- One broad wall of a flat, welded vacuum box. A gate seals on its inside, round a 50 mm port. 400 a year.
- Datum: outer face of the box's closed end, and the box's mid-height.
- It lies on two side walls, 24 mm high and 4 mm thick, with outer faces 90 mm apart, and on the 4 mm end wall between them. From 187 to 191 mm it stands in a flange socket of 90.4 x 32.4 mm.
- Port axis: 46 mm. The port's tube, 54 mm outside and 50 mm inside, ends 14.5 mm from mid-height. A second 50 mm port lies opposite.
- The gate is a 64 mm disc with an O-ring on a 55.9 mm mean circle. Its face lands 12.3 mm from mid-height, with up to 1250 N.
- Leak across the seat: below 1e-6 mbar l/s, after all welding.
- Atmosphere outside, vacuum inside; baked at 150 °C.

The sealing face has to be flat after welding, and welding moves a plate. So the blank is laser cut from 4 mm 304, its port is milled, and the seat is cut only once the box is closed. The tool is driven through the opposite port, and the seat is then lapped.

The seat is 67 mm across, which leaves 1.5 mm round the 64 mm gate. It is 0.3 mm deep, so the gate lands on fresh metal at 12.3 mm. A 0.3 mm chamfer breaks the port's edge, well inside the O-ring's circle.

At 191 x 90 mm the plate covers both side walls and reaches the bottom of the flange socket. Atmosphere on the 82 mm span gives about 0.5 x 0.1 x (82/4)² = 21 MPa away from the port, so 4 mm is enough.

Outside, a recess 54.1 mm across and 1.5 mm deep centres the tube. It leaves 2.2 mm of plate above the seat.

The model, in OpenSCAD:

```openscad
// Seat plate. x = 0 lies 187 mm from the outer face of the box's closed end, which is at x = -187;
// z = 0 is the box's mid-height, and the plate's outside is up.

$fn = 96;
eps = 0.01;

EDGE = 0.3;  // broken edges
BORE = 50;
NECK_D = 54;
NECK_SEAT = 1.5;
PORT_X = -141;
BODY_L = 187;
BODY_W = 90;
BODY_H = 32;
WALL = 4;
SEAT_D = 67;
SEAT_CUT = 0.3;  // the seat is cut in the welded box
SOCKET = 4;  // of the box in the flange
INNER_H = BODY_H - 2 * WALL;
SEAT_Z = INNER_H / 2 + SEAT_CUT;
PLATE_L = BODY_L + SOCKET;

// The plate before its seat is cut. The gate rides on a carriage, whose wheels run along the inner face.
module body_plate() {
    difference() {
        translate([SOCKET - PLATE_L, -BODY_W / 2, INNER_H / 2])
            cube([PLATE_L, BODY_W, WALL]);
        translate([PORT_X, 0, INNER_H / 2 - eps])
            cylinder(h = WALL + 2 * eps, d = BORE);
        translate([PORT_X, 0, BODY_H / 2 - NECK_SEAT])
            cylinder(h = NECK_SEAT + eps, r = NECK_D / 2 + 0.05);
    }
}

difference() {
    body_plate();
    translate([PORT_X, 0, SEAT_Z - SEAT_CUT - eps])
        cylinder(h = SEAT_CUT + eps, d = SEAT_D);
    // broken edge of the bore at the seat
    translate([PORT_X, 0, SEAT_Z - eps])
        cylinder(h = EDGE + eps, r1 = BORE / 2 + EDGE + eps, r2 = BORE / 2);
}
```
